The body holds the disc, stem and drive of a motor-driven KF40 throttle valve. Sizes in mm, from the crossing of pipe axis (z, toward the pump) and stem axis (x, toward the drive):
- 316L tubes, 44.4 outside, end at z = ±9.
- The disc enters from −z and turns 90° inside radius 17.75. Its 2.47 O-ring's groove floor is 15.9 out, 20° above the x-y plane. Squeeze: 15%, constant within 3° of shut. Throat: at least 32.
- Stem 8; bushes 7 at x −24.5 to −18.5, 10 at 22 to 36.
- Gland 13 from x = 36, O-ring 13.6 across, collar 14 from 55.25; an M4 screw at 53 locks it.
- Drive plate at x = 61: M4 screws at y ±27, z ±5.5; 4.8 N m bending.

Disc load 95 N; 1e-6 mbar to 1 bar, oxygen included; 0 to 100 °C; helium leak 1e-8 mbar l/s. 400 a year.

Disc, bushes and gland must stay true to one another in a vacuum-tight part. I mill it from 316L plate, which welds to the tubes and needs no coating in the gas. Sockets 2 mm deep locate the tubes. The seats are finished after welding, because the heat moves them.

The disc seat is part of a sphere of 18 mm radius about the datum. That leaves 2.1 mm for the 2.47 mm cord, or 15% squeeze, and turning the disc up to 3° from shut doesn't change it. Blends of 2.5 mm radius lead into the 32.7 mm throat and a 30° entry cone, so the ring meets no sharp edge.

The stem's bores are all cut from the drive face. The far end is blind, with 2.9 mm of metal left, so air can't enter there. The mouth is 14 mm, which lets the gland's 13.6 mm ring pass the lock screw's hole uncut. The 22 mm thickness leaves 4 mm either side of that mouth.

The model, in build123d:

```python
"""Body."""

from math import asin, cos, degrees, radians, sin, tan
from build123d import *

PITCH = {2: 0.4, 2.5: 0.45, 3: 0.5, 4: 0.7, 5: 0.8}
REAM_STOCK, REAM_RUNOUT = 0.2, 0.6
EDGE = 0.3
SOCKET_D, SOCKET = 44.5, 2  # locates the tube for welding
BODY_X0, BODY_X1, BODY_W, BODY_T, BODY_R = -28, 61, 76, 22, 1
LOCK_X, LOCK_SINK_D = 53, 4.8
SEAT_R, SEAT_ANGLE, SEAT_SPAN = 18, 20, 3  # a sphere about the stem's axis: the squeeze is the same this far either side of shut
SEAT_BLEND, SWING_D, LEAD_IN = 2.5, 38, 30  # it blends into the throat above, and into the cone by which the disc goes in
TIP_SEAT_D, TIP_SEAT_X, STEM_HOLE = 7, -24.5, 8.3
BUSH_SEAT_D = 10
BUSH_X = 22
GLAND_D, GLAND_X, MOUTH_D, MOUTH_X = 13, 36, 14, 49
BODY_SCREWS, BODY_TAP = [(y, z) for y in (-27, 27) for z in (-5.5, 5.5)], 8.5
CENTRE = [(0, 0)]
DOWN = (Align.CENTER, Align.CENTER, Align.MAX)


def polar(r, angle):
    return r * cos(radians(angle)), r * sin(radians(angle))


def holes(plane, places, d, depth):
    with Locations(plane), Locations(*places):
        Cylinder(d / 2, depth, align=DOWN, mode=Mode.SUBTRACT)


def core_depth(m, depth):
    return depth + 2 * PITCH[m]


def tapped(plane, places, m, depth):
    holes(plane, places, m, depth)
    holes(plane, places, m - PITCH[m], core_depth(m, depth))


def lead_in(wide, narrow):
    return (wide - narrow) / 2 / tan(radians(LEAD_IN))


def funnel(plane, d, flare=EDGE):
    with Locations(plane):
        Cone(d / 2, d / 2 + flare, lead_in(d + 2 * flare, d), align=DOWN, mode=Mode.SUBTRACT)


def passage():
    """Half the section of the way through the body: swing room, cone, blend, spherical seat and throat."""
    low, high, floor = SEAT_ANGLE - SEAT_SPAN, SEAT_ANGLE + SEAT_SPAN, BODY_T / 2 - SOCKET
    flare = degrees(asin((floor - polar(SEAT_R + SEAT_BLEND, high)[1]) / SEAT_BLEND))
    with BuildSketch() as half:
        with BuildLine():
            seat = CenterArc((0, 0), SEAT_R, low, high - low)
            throat = JernArc(seat @ 1, seat % 1, SEAT_BLEND, -high - flare)
            blend = JernArc(seat @ 0, -(seat % 0), SEAT_BLEND, LEAD_IN - low)
            foot = (blend @ 1).Y - lead_in(SWING_D, 2 * (blend @ 1).X)
            Polyline(blend @ 1, (SWING_D / 2, foot), (SWING_D / 2, -floor), (0, -floor), (0, floor), throat @ 1)
        make_face()
    return half.sketch


with BuildPart() as body:
    with BuildSketch(), Locations(((BODY_X0 + BODY_X1) / 2, 0)):
        RectangleRounded(BODY_X1 - BODY_X0, BODY_W, BODY_R)
    extrude(amount=BODY_T / 2, both=True)
    chamfer(body.edges().filter_by(Plane.XY), EDGE)
    revolve(Plane.XZ * passage(), Axis.Z, mode=Mode.SUBTRACT)
    for face in (Plane.XY, Plane.YX):
        holes(face.offset(BODY_T / 2), CENTRE, SOCKET_D, SOCKET)
    end = Plane.YZ.offset(BODY_X1)
    for d, x in ((MOUTH_D, MOUTH_X), (GLAND_D, GLAND_X), (BUSH_SEAT_D, BUSH_X), (STEM_HOLE, 0),
                 (TIP_SEAT_D, TIP_SEAT_X), (TIP_SEAT_D - REAM_STOCK, TIP_SEAT_X - REAM_RUNOUT)):
        holes(end, CENTRE, d, BODY_X1 - x)
    funnel(Plane.YZ.offset(MOUTH_X), GLAND_D, (MOUTH_D - GLAND_D) / 2)
    tapped(end, BODY_SCREWS, 4, BODY_TAP)
    with Locations((LOCK_X, 0, BODY_T / 2)):
        CounterSinkHole(2, LOCK_SINK_D / 2, BODY_T / 2, 90)

result = body.part
```
